Front of a hand-held control box used beside the track in rain. Display, circuit board and keypad are all mounted on it, so that they come off together. Measured from the box's centre, x across and y up, in mm.

- Box rim: 160 × 230 outside. A foam seal 7 wide lies between rim and lid.
- Six pillars with M4 threads: x ±68, y −103, 0 and 103.
- Display: visible area 100 × 25 at y 68; fixing holes at x ±57.5, y 49.5 and 86.5.
- Board: fixing holes at x ±50, y −60 and 20. Display and board both sit 10 behind the lid's front face.
- Keypad: self-adhesive film, 124 × 192, centred, with a clear window over the display. Its tail, up to 24 wide, goes through at y −82.
- A protective frame leaves room for 190 × 300.

Quantity: 40 a year.

The keypad film needs a flat, smooth face, and everything else hangs behind it. A plain laser-cut sheet of 2 mm 5052 does this with no bends. It is painted white.

Display and board sit on eight pressed-in standoffs, in holes of 4.2. All eight lie under the film, which hides and seals them, as it does the 100 × 25 window and the 26 × 4 slot for the tail. The six screw holes lie outside the film, at x ±68, where sealing washers can sit on bare lid.

The lid is 163 × 233, which is 1.5 past the rim on every side, so the rim stays under the seal even if the lid sits slightly off. Pillars 103 apart along the long sides press the foam down between the corners too. The corners have a 3 mm radius.

CAD program (CadQuery, mm):

```python
"""Pendant lid."""

import cadquery as cq

CLEARANCE = {3: 3.4, 4: 4.5, 5: 5.5, 6: 6.6, 8: 9}  # ISO 273 medium
STANDOFF_D = 4.2  # self-clinching standoff M3


def grid(xs, ys):
    return [(x, y) for x in xs for y in ys]


def pair(middle, apart):
    return (middle - apart / 2, middle + apart / 2)


def row(middle, pitch, count):
    return [middle + pitch * (k - (count - 1) / 2) for k in range(count)]


BOARD_EDGE = 5
BOX = (160, 230, 86.5)
LID_T = 2
LID_SIZE = (BOX[0] + 3, BOX[1] + 3)
PILLARS = (pair(0, 136), row(0, 103, 3))
LCD_Y = 68
LCD_SCREWS = (pair(0, 115), pair(0, 37))
WINDOW = (100, 25)
TAIL_Y = -82
CONTROL_Y, CONTROL = -20, (110, 90)


def board_holes(size):
    return grid(pair(0, size[0] - 2 * BOARD_EDGE), pair(0, size[1] - 2 * BOARD_EDGE))


STANDOFFS = [
    *grid(LCD_SCREWS[0], [LCD_Y + y for y in LCD_SCREWS[1]]),
    *((x, CONTROL_Y + y) for x, y in board_holes(CONTROL)),
]

window = (
    cq.Workplane("XY")
    .center(0, LCD_Y)
    .rect(*WINDOW)
    .extrude(LID_T)
    .edges("|Z")
    .fillet(1)
)

lid = (
    cq.Workplane("XY")
    .rect(*LID_SIZE)
    .extrude(LID_T)
    .edges("|Z")
    .fillet(3)
    .cut(window)
)

# for the keypad's tail
lid = lid.cut(cq.Workplane("XY").center(0, TAIL_Y).slot2D(26, 4).extrude(LID_T))

lid = (
    lid.faces(">Z")
    .workplane(origin=(0, 0, LID_T))
    .pushPoints(grid(*PILLARS))
    .hole(CLEARANCE[4])
    .faces(">Z")
    .workplane(origin=(0, 0, LID_T))
    .pushPoints(STANDOFFS)
    .hole(STANDOFF_D)
)

result = lid
```
